This part closes the drive end of a 15 kg electric motor and hangs the motor on its machine. Distances run inward from the mounting face.

- Machine: face 140 mm, spigot 95 x 3 mm, four M8 screws on a 115 mm circle at 45°, 12 mm deep.
- Frame: end at 32, bore 135, outside 142, M5 threads on radius 72.5 at 30°, 150° and 270°.
- Bearing 52 x 15 mm, from 15 to 30, with a 34 mm circlip just ahead. A plate behind it, with M3 threads on radius 30 at 102°, 236° and 349° (anticlockwise from the right, seen from inside), must clamp its ring.
- Lip seal 25 x 40 x 7 mm, anywhere from 0 to 13.
- Winding, 123 mm across, starts at 37.5.

Bearing load 890 N radial, 360 N axial; torque 27 N m. Bearing and frame bore coaxial within 0.05 mm. IP55. 30,000 a year.

The part joins three centred fits in one body, so I die-cast it in A380 and turn register and seats in one chucking. The register is 134.96 mm, 0.04 under the frame's bore, and 4 mm long; the bearing seat is 52.02 mm.

The seal sits from 5 to 12, pressed in from inside against a 2 mm end wall that also keeps water jets off it. A 44 mm relief between seal and bearing clears the circlip.

The inner hub ends at 29.8, 0.2 short of the bearing's back face, so the plate clamps the ring and not the casting. Three bosses guide its M3 screws from the front. Their holes lead into the motor, so a sealing ring of 3.5 x 6 x 1 mm goes under each head to keep water out.

The flange wall is only 6 mm thick, so four bosses behind it take the 14 mm M8 threads and keep the holes blind. Eight 1.8 mm ribs brace the hub where a solid lump would cast badly. Three 13 mm ears take the frame screws, with notches for their heads.

The model, in CadQuery:

```python
"""Flange shield."""

import math

import cadquery as cq

FLANGE_D, SPIGOT_D, SPIGOT_H = 140, 95, 3
FLANGE_PCD, FACE_ANGLES = 115, (45, 135, 225, 315)
FRAME_Y = 32
FRAME_R = 71
BORE_D = 135
SCREW_R = 72.5
SCREW_ANGLES = (30, 150, 270)
EAR_T = 13
SIDE_EAR = [(55, 42.5), (65.5, 42), (72, 32), (70.5, 29.5), (62, 29)]
FOOT_EAR = [(-8, -68.5), (-7.4, -77), (-4, -79), (4, -79), (7.4, -77), (8, -68.5)]
RECESS_D, HUB_D, HUB_Y, FLOOR_Y, FLOOR_R = 89, 47, 3, 11, 33
RIBS, RIB_T, RIB_Y = 8, 1.8, 6.5
NOTCH_R, NOTCH_AT = 7.5, 74
CHUCK_PAD_R, CHUCK_PAD_W, CHUCK_PAD_Y = 38.5, 8, 2
HUB_SCREW_R, HUB_SCREW_ANGLES, HUB_SCREW_Y = 30, (102, 236, 349), 13  # each lies beside a rib
FLANGE_T, SHIELD_IN_R, BOSS_R = 6, 65, 30.5
REGISTER_D, REGISTER_L = BORE_D - 0.04, 4
LEAD_IN = 0.5  # chamfer of spigot, register and bearing seat
BEARING_OD = 52
BEARING_W = 15
FRONT_BEARING_Y = 15
SEAT_D, RELIEF_D, RELIEF_L = BEARING_OD + 0.02, 44, 2
SEAL_OD, SEAL_W, SEAL_MOUTH_D = 40, 7, 40.7  # the seal goes in from inside, through a lead-in of 20 degrees
GUARD_D, GUARD_T = 30, 2  # the hub's end wall stops the seal and keeps jets off it
FRONT_SEAL_Y = HUB_Y + GUARD_T
RETAINER_Y = FRONT_BEARING_Y + BEARING_W
BOSS_Y = RETAINER_Y - 0.2  # short of the outer ring, so that the retainer clamps the ring
PITCH = {3: 0.5, 4: 0.7, 5: 0.8, 6: 1, 8: 1.25, 16: 1.5}
TAP_DRILL, CLEAR = {3: 2.5, 4: 3.3, 5: 4.2, 6: 5, 8: 6.8, 16: 14.5}, {3: 3.4, 4: 4.5, 5: 5.5}


def polar(r, angle, z=0):
    return (r * math.cos(math.radians(angle)), r * math.sin(math.radians(angle)), z)


def cones(points, r1, r2, height):
    """Upright cones that stand on the points."""
    cone = cq.Solid.makeCone(r1, r2, height)
    return cq.Workplane("XY").pushPoints(points).eachpoint(lambda loc: cone.moved(loc))


seat, spigot, register = SEAT_D / 2, SPIGOT_D / 2, REGISTER_D / 2
relief = FRONT_BEARING_Y - RELIEF_L
recess = [(HUB_D / 2, HUB_Y), (HUB_D / 2 + 0.5, FLOOR_Y), (FLOOR_R, FLOOR_Y), (RECESS_D / 2 - 0.2, 0)]
inside = [(SHIELD_IN_R - 0.8, FLANGE_T), (RECESS_D / 2, FLANGE_T), (FLOOR_R + 2, FRONT_BEARING_Y), (BOSS_R + 0.6, FRONT_BEARING_Y)]
rounded = recess + inside

# (r, z) points of the turned body
profile = [
    *recess,
    (RECESS_D / 2, -SPIGOT_H),
    (spigot - LEAD_IN, -SPIGOT_H),
    (spigot, -SPIGOT_H + LEAD_IN),
    (spigot, 0),
    (FLANGE_D / 2, 0),
    (FRAME_R, FRAME_Y),
    (register, FRAME_Y),
    (register, FRAME_Y + REGISTER_L - LEAD_IN),
    (register - LEAD_IN, FRAME_Y + REGISTER_L),
    (SHIELD_IN_R, FRAME_Y + REGISTER_L),
    *inside,
    (BOSS_R, BOSS_Y),
    (seat + LEAD_IN, BOSS_Y),
    (seat, BOSS_Y - LEAD_IN),
    (seat, FRONT_BEARING_Y),
    (RELIEF_D / 2, FRONT_BEARING_Y),
    (RELIEF_D / 2, relief),
    (SEAL_MOUTH_D / 2, relief),
    (SEAL_OD / 2, FRONT_SEAL_Y + SEAL_W),
    (SEAL_OD / 2, FRONT_SEAL_Y),
    (GUARD_D / 2, FRONT_SEAL_Y),
    (GUARD_D / 2, HUB_Y),
]
section = (
    cq.Sketch()
    .polygon([*profile, profile[0]])
    .vertices()
    .filter(lambda v: any(math.dist((v.X, v.Y), p) < 1e-3 for p in rounded))
    .fillet(1)
    .reset()
)
shield = cq.Workplane("XZ").placeSketch(section).revolve(360, (0, 0, 0), (0, 1, 0))

# the three screw lugs, with the same outline as the frame's
for points in (SIDE_EAR[::-1], [(-x, y) for x, y in SIDE_EAR], FOOT_EAR):
    ear = cq.Workplane("XY", origin=(0, 0, FRAME_Y)).polyline(points).close().extrude(-EAR_T, taper=1.5)
    shield = shield.union(ear)
shield = shield.cut(
    cones([polar(NOTCH_AT, a, -1) for a in SCREW_ANGLES], NOTCH_R + 0.1, NOTCH_R - 0.5, FRAME_Y - EAR_T + 1)
)

ribs = (
    cq.Workplane("XY", origin=(0, 0, RIB_Y))
    .polarArray((HUB_D / 2 + CHUCK_PAD_R - 1) / 2, 0, 360, RIBS)
    .rect(CHUCK_PAD_R - HUB_D / 2 + 1, RIB_T)
    .extrude(FLOOR_Y - RIB_Y + 0.3, taper=-3)
)
shield = shield.union(ribs)

# chuck pads, drawn at their wide end
pad_h = 4
pad_growth = 2 * pad_h * math.tan(math.radians(5))
pads = (
    cq.Workplane("XY", origin=(0, 0, CHUCK_PAD_Y + pad_h))
    .polarArray(CHUCK_PAD_R + 2.5, SCREW_ANGLES[0], 360, 3)
    .rect(5 + pad_growth, CHUCK_PAD_W + pad_growth)
    .extrude(-pad_h, taper=5)
)
shield = shield.union(pads)

# bosses of the flange holes
boss = (
    cq.Workplane("XY", origin=(FLANGE_PCD / 2, 0, FLANGE_T - 1))
    .polyline([(-7.5, -3.5), (-3.5, -7.5), (2, -7.5), (8.6, -3.8), (8.6, 3.8), (2, 7.5), (-3.5, 7.5), (-7.5, 3.5)])
    .close()
    .extrude(17, taper=1.5)
)
for a in FACE_ANGLES:
    shield = shield.union(boss.rotate((0, 0, 0), (0, 0, 1), a))

# bosses and head recesses of the hub screws
hub_boss_h = BEARING_W + 0.5
hub_bosses = cones(
    [polar(HUB_SCREW_R + 0.4, a, BOSS_Y - hub_boss_h) for a in HUB_SCREW_ANGLES],
    3.6 + hub_boss_h * math.tan(math.radians(2)),
    3.6,
    hub_boss_h,
)
shield = shield.union(hub_bosses)
shield = shield.cut(cones([polar(HUB_SCREW_R, a, HUB_SCREW_Y - 3) for a in HUB_SCREW_ANGLES], 3.5, 3.3, 3))

# tapped flange holes, drilled 2.5 pitches past the thread; threads are plain, at the major diameter
tap, tap_depth, countersink = 8, 14, 8.6
r, depth = TAP_DRILL[tap] / 2, tap_depth + 2.5 * PITCH[tap]
face_hole = (
    cq.Workplane("XZ")
    .polyline([
        (0, 0),
        (countersink / 2, 0),
        (tap / 2, (countersink - tap) / 2),
        (tap / 2, tap_depth),
        (r, tap_depth),
        (r, depth),
        (0, depth + r / math.tan(math.radians(59))),
    ])
    .close()
    .revolve(360, (0, 0, 0), (0, 1, 0))
)
for a in FACE_ANGLES:
    shield = shield.cut(face_hole.translate(polar(FLANGE_PCD / 2, a)))

ear_holes = (
    cq.Workplane("XY", origin=(0, 0, FRAME_Y))
    .pushPoints([polar(SCREW_R, a) for a in SCREW_ANGLES])
    .circle(CLEAR[5] / 2)
    .extrude(-EAR_T - 0.5)
)
hub_holes = (
    cq.Workplane("XY", origin=(0, 0, BOSS_Y))
    .pushPoints([polar(HUB_SCREW_R, a) for a in HUB_SCREW_ANGLES])
    .circle(CLEAR[3] / 2)
    .extrude(-(BOSS_Y - HUB_SCREW_Y + 1))
)
result = shield.cut(ear_holes).cut(hub_holes)
```
